Every optical module carries its type and serial number on its lower face, which slides along the floor of a metal cage each time it is plugged in.

- The place for the marking is a recess in nickel-plated zinc, 28 x 15.8 mm, 0.15 mm deep, with corners of 1.3 mm radius.
- Nothing may stand above the recess's rim.
- The marking must be white and printable, stay readable, and stay on at a case temperature of 0 to 70 °C.
- It is put on by hand after the final test.
- 50,000 a year.

Rubbing on the cage floor is what would destroy a label, so thickness comes first. White polyester film, 0.1 thick with its adhesive, lies 0.05 below the rim and clears the cage floor. Polyester takes print and stands 70 °C, where paper would scuff.

The outline is 25 x 13.6. That is 3.0 shorter and 2.2 narrower than the recess, so a label placed by hand goes in flat and doesn't climb the edge.

The corners have a 0.8 radius, since a sharp corner is where peeling starts. A plain rounded rectangle is die-cut from the roll.

The part in CadQuery (millimetres):

```python
"""Label."""

import cadquery as cq

LABEL_L = 25
LABEL_W = 13.6
LABEL_T = 0.1
LABEL_R = 0.8
length = LABEL_L
width = LABEL_W
radius = LABEL_R
thickness = LABEL_T

result = (
    cq.Workplane("XY")
    .rect(length, width)
    .extrude(thickness)
    .edges("|Z")
    .fillet(radius)
)
```
